Please design the fixed drum that carries a panning camera head. Heights are from its lower rim, angles from +x.

- Two 25 x 37 x 7 bearings, undersides at 63 and 87 mm, take 95 N down and 8.4 N m of tipping.
- A 122 mm floor disc meets it at 3 mm, with three M4 screws on radius 54.5 at 72, 180 and 288°.
- A motor plate meets it at 43 mm: four M3 on radius 51 at 36, 144, 216 and 324°, and 3 mm dowels on radius 56 at 36 and 216°. The motor reaches radius 57.5.
- Limit switches sit at x ±41.7, y -7.2, on faces at 94 (+x) and 98.5 mm, with M2 screws 9.5 mm apart in y and 1 mm of trim each way in x. Their plugs need 11 mm holes.
- A gear pin on radius 30, its tip at 65 mm, must be stopped at +x.
- An 18 mm cord grommet enters at 205°, 23 mm up.

Stay under 140 mm across and 103 mm high. Indoors; 2,000 a year.

So many posts, seats and holes in one thin shell suit a die casting at 2,000 a year, so I use A380 with walls of 2.5 mm. The outside tapers from 128 to 122 mm, which is its draft and leaves the motor room at the foot.

A 3 mm deck lies 8 mm below the upper rim and carries the switches in slots. From it hangs a 46 mm bearing housing. With bearing centres 24 mm apart, tipping puts 8.4 / 0.024 = 350 N on each.

Both seats are turned in one holding. The upper is 36.98 mm for a press fit, above a snap ring groove that takes the weight. The lower is 37.01 mm, and its bearing stops 0.3 mm short of its own ring, so the pair can't load each other.

The gear's pin meets a 1.6 mm tab under a stouter rib. Ribs tie the bearing housing to the motor posts.

The model, in build123d:

```python
"""Drum."""

import math
from build123d import *

PITCH = {1.6: 0.35, 2: 0.4, 3: 0.5, 4: 0.7, 5: 0.8, 6: 1, 6.35: 1.27}
CLEAR = {1.6: 1.8, 2: 2.4, 3: 3.4, 4: 4.5, 5: 5.5, 6: 6.6}
PLATE = 4
WALL, INSIDE_R = 2.5, 0.8  # mouldings and die castings
EDGE = 0.3  # lead-in on turned corners
PIN = 3
PIN_HOLE = 2.98
DOWEL_DEPTH = 5
UP = (Align.CENTER, Align.CENTER, Align.MIN)
DOWN = (Align.CENTER, Align.CENTER, Align.MAX)


def polar(r, angle):
    return r * math.cos(math.radians(angle)), r * math.sin(math.radians(angle))


def facing(at, way, x_dir=None):
    """A place on a face, with its z along the face's normal."""
    return Location(Plane(origin=at, z_dir=way, x_dir=x_dir))


def stepped(start, *steps, edge=EDGE, bore=False):
    """The (r, z) line of a turned face that rises from start through steps (diameter, end), with its outer corners chamfered."""
    side, line = -1 if bore else 1, []
    for k, (d, end) in enumerate(steps):
        r = d / 2
        proud = [not 0 <= n < len(steps) or side * (r - steps[n][0] / 2) > edge for n in (k - 1, k + 1)]
        line += [(r - side * edge, start), (r, start + edge)] if proud[0] else [(r, start)]
        line += [(r, end - edge), (r - side * edge, end)] if proud[1] else [(r, end)]
        start = end
    return line


SADDLE_TOP = 87
SWITCH_HOLES = [(-4.75, 0), (4.75, 0)]
LEVER_HINGE = (-8.6, 7.6)
LEVER_L = 16
LEVER_RISE = 3.4
LEVER_LIFT = 12.5
ROLLER = 4.8
LEVER_PRESSED = 9.5  # the roller is then 0.55 past the switching point, and 0.27 short of the lever's stop
SWITCH_TRIM = 1
ROLLER_X, ROLLER_Y = (h + a + b for h, a, b in zip(LEVER_HINGE, polar(LEVER_L, LEVER_LIFT - LEVER_PRESSED), polar(LEVER_RISE, 90 + LEVER_LIFT - LEVER_PRESSED)))
PAN_BEARING = (25, 37, 7)
CIRCLIP_T = 1.5
CIRCLIP_GROOVE = 38.2
CIRCLIP_SLOT = 1.6
DRUM_Z = SADDLE_TOP + 1
DRUM_FOOT, DRUM_TOP, DRUM_H = 128, 122, 102
DECK, DECK_T = 94, 3
BOSS_D, BOSS_FOOT, BOSS_CORED = 46, 63.5, 35.6  # the bearing housing
LOWER_BEARING, UPPER_BEARING = 63, 87
PAN_SEATS, BEARING_FLOAT = (PAN_BEARING[1] + 0.01, PAN_BEARING[1] - 0.02), 0.3  # H7 below, N7 above
CIRCLIPS = (LOWER_BEARING + PAN_BEARING[2] + BEARING_FLOAT, UPPER_BEARING - CIRCLIP_T)  # their undersides; each lies on the flank that its bearing pushes it to
GROOVES = (CIRCLIPS[0] + CIRCLIP_T - CIRCLIP_SLOT, CIRCLIPS[1])  # their lower flanks
DRUM_BORE = stepped(BOSS_FOOT, (PAN_SEATS[0], CIRCLIPS[0]), (PAN_SEATS[1], DECK), edge=0.5, bore=True)
FLOOR_TOP = SADDLE_TOP + PLATE - DRUM_Z
POST_R, MOTOR_POST_R, DOWEL_R, POST_D, POST_DRAFT = 54.5, 51, 56, 7.5, 0.6
FLOOR_POSTS, MOTOR_POSTS, MOTOR_SEAT = (72, 180, 288), (36, 144, 216, 324), 43
STOP_R = 30
STOP_TAB = (11, 1.6)
STOP_RIB = (14, 5)
PAN_CAM_TIP, SWITCH_RAISE, SWITCH_PAD = 27.5, 4.5, (17, 9, 2)
PAN_SWITCH_X = PAN_CAM_TIP + ROLLER / 2 + ROLLER_Y
PAN_SWITCH_SEATS = [(facing((side * PAN_SWITCH_X, -ROLLER_X, DECK + high), (0, 0, 1), (0, 1, 0)), DECK_T + high) for side, high in ((1, 0), (-1, SWITCH_RAISE))]  # place, wall
DECK_HOLE, DECK_HOLES = 11, [(46, 15), (-46, 15)]  # each switch's two-way plug passes
INLET_ANGLE = 205
INLET_Z = 23.4
INLET_D = 18
INLET = facing((*polar(DRUM_FOOT / 2 - (DRUM_FOOT - DRUM_TOP) / 2 * INLET_Z / DRUM_H, INLET_ANGLE), INLET_Z), (*polar(1, INLET_ANGLE), 0))
FLOOR_SCREWS = [facing((*polar(POST_R, a), FLOOR_TOP), (0, 0, -1)) for a in FLOOR_POSTS]
MOTOR_PLATE_SCREWS = [facing((*polar(MOTOR_POST_R, a), MOTOR_SEAT), (0, 0, -1)) for a in MOTOR_POSTS]
DOWEL_POSTS = MOTOR_POSTS[::2]
MOTOR_PLATE_DOWELS = [facing((*polar(DOWEL_R, a), MOTOR_SEAT), (0, 0, -1)) for a in DOWEL_POSTS]
RIB_H = 8


def section(outside, inside=None):
    """The half section of a turned piece, to revolve about Z."""
    with BuildSketch(Plane.XZ) as half:
        Polygon(*outside, *reversed(inside or [(0, outside[0][1]), (0, outside[-1][1])]), align=None)
    return half.sketch


def band(d, start, end):
    """The half section of a plain round, to revolve about Z."""
    return section([(d / 2, start), (d / 2, end)])


def tapped(d, depth):
    """A blind thread below z = 0, with the tap drill three pitches deeper."""
    with BuildPart() as hole:
        Cylinder(d / 2, depth, align=DOWN)
        Cylinder(round(d - PITCH[d], 1) / 2, depth + 3 * PITCH[d], align=DOWN)
    return hole.part


def dowel_seat():
    """A blind reamed hole below z = 0, with the drill a little deeper."""
    with BuildPart() as hole:
        Cylinder(PIN_HOLE / 2, DOWEL_DEPTH, align=DOWN)
        Cylinder(PIN / 2 - 0.1, DOWEL_DEPTH + 0.5, align=DOWN)
    return hole.part


def switch_slots(seat):
    """The two slots in which a limit switch is trimmed toward its cam."""
    with BuildSketch(seat) as slots:
        with Locations(*SWITCH_HOLES):
            SlotCenterToCenter(2 * SWITCH_TRIM, CLEAR[2], rotation=90)
    return slots.sketch


def drum_casting():
    """The drum as it leaves the die: skirt, sunk deck, bearing housing, posts and ribs."""
    outer = lambda z: DRUM_FOOT / 2 - (DRUM_FOOT - DRUM_TOP) / 2 * z / DRUM_H
    under, cored = DECK - DECK_T, BOSS_CORED / 2
    with BuildPart() as drum:
        with BuildSketch(Plane.XZ) as half:
            Polygon((outer(0) - WALL, 0), (outer(0), 0), (outer(DRUM_H), DRUM_H), (outer(DRUM_H) - WALL + 0.3, DRUM_H), (outer(DRUM_H) - WALL - 0.2, DECK), (cored - 0.7, DECK), (cored, BOSS_FOOT),
                    (BOSS_D / 2 - 0.7, BOSS_FOOT), (BOSS_D / 2, under), (outer(under) - WALL, under), align=None)
            fillet([v for v in half.vertices() if v.Y in (under, DRUM_H) or v.Y == DECK and v.X > BOSS_D], 1)
        revolve(axis=Axis.Z)
        for angles, r, foot in ((FLOOR_POSTS, POST_R, FLOOR_TOP), (MOTOR_POSTS, MOTOR_POST_R, MOTOR_SEAT)):
            with BuildSketch(Plane.XY.offset(foot)):
                for angle in angles:
                    with Locations(Location(polar(r, angle), angle)):
                        Circle(POST_D / 2)
                        Rectangle(outer(foot) - r, POST_D, align=(Align.MIN, Align.CENTER))  # runs into the skirt
            extrude(amount=under + 1 - foot, taper=-POST_DRAFT)
        with BuildSketch(Plane.XY.offset(under - RIB_H)):
            with Locations(*[Location(polar(BOSS_D / 2 - 2, angle), angle) for angle in MOTOR_POSTS]):
                Rectangle(MOTOR_POST_R - BOSS_D / 2 + 2, WALL - 0.5, align=(Align.MIN, Align.CENTER))
        extrude(amount=RIB_H + 1, taper=-2)
        with BuildSketch(Plane.XY.offset(BOSS_FOOT - 1)):  # the fixed pan stop: a short tab under a stout rib
            with Locations((STOP_R, 0)):
                Rectangle(*STOP_TAB)
        extrude(amount=4, taper=-1)
        with BuildSketch(Plane.XY.offset(BOSS_FOOT + 2)):
            with Locations((STOP_R - 1, 0)):
                Rectangle(*STOP_RIB)
        extrude(amount=under - BOSS_FOOT - 1, taper=-1)
        with BuildSketch(PAN_SWITCH_SEATS[1][0]):
            RectangleRounded(*SWITCH_PAD)
        extrude(amount=-SWITCH_RAISE, taper=-3)
        for seat, wall in PAN_SWITCH_SEATS:  # the die's halves meet in the slots at the deck
            extrude(switch_slots(seat * Pos(0, 0, DECK_T - wall)), amount=wall, both=True, taper=-2, mode=Mode.SUBTRACT)
        with Locations(*[(x, y, DECK) for x, y in DECK_HOLES]):
            Cone(DECK_HOLE / 2 + 0.2, DECK_HOLE / 2, DECK_T, align=DOWN, mode=Mode.SUBTRACT)
        Cone(outer(0), outer(DRUM_H), DRUM_H, align=UP, mode=Mode.INTERSECT)
        upright = drum.edges().filter_by(lambda e: e.bounding_box().size.Z > DRUM_H / 3 and abs(e.center().Y) > 1)
        fillet(upright.filter_by(lambda e: math.hypot(e.center().X, e.center().Y) > POST_R + 2), INSIDE_R)  # where the posts meet the skirt
    return drum.part


with BuildPart() as drum:
    add(drum_casting())
    revolve(section(DRUM_BORE), axis=Axis.Z, mode=Mode.SUBTRACT)  # both bearing seats in one bore
    for z in GROOVES:
        revolve(band(CIRCLIP_GROOVE, z, z + CIRCLIP_SLOT), axis=Axis.Z, mode=Mode.SUBTRACT)
    with Locations(*FLOOR_SCREWS):
        add(tapped(4, 10), mode=Mode.SUBTRACT)
    with Locations(*MOTOR_PLATE_SCREWS):
        add(tapped(3, 7), mode=Mode.SUBTRACT)
    with Locations(*MOTOR_PLATE_DOWELS):
        add(dowel_seat(), mode=Mode.SUBTRACT)
    with Locations(INLET):
        Cylinder(INLET_D / 2, 4 * WALL, mode=Mode.SUBTRACT)

result = drum.part
```
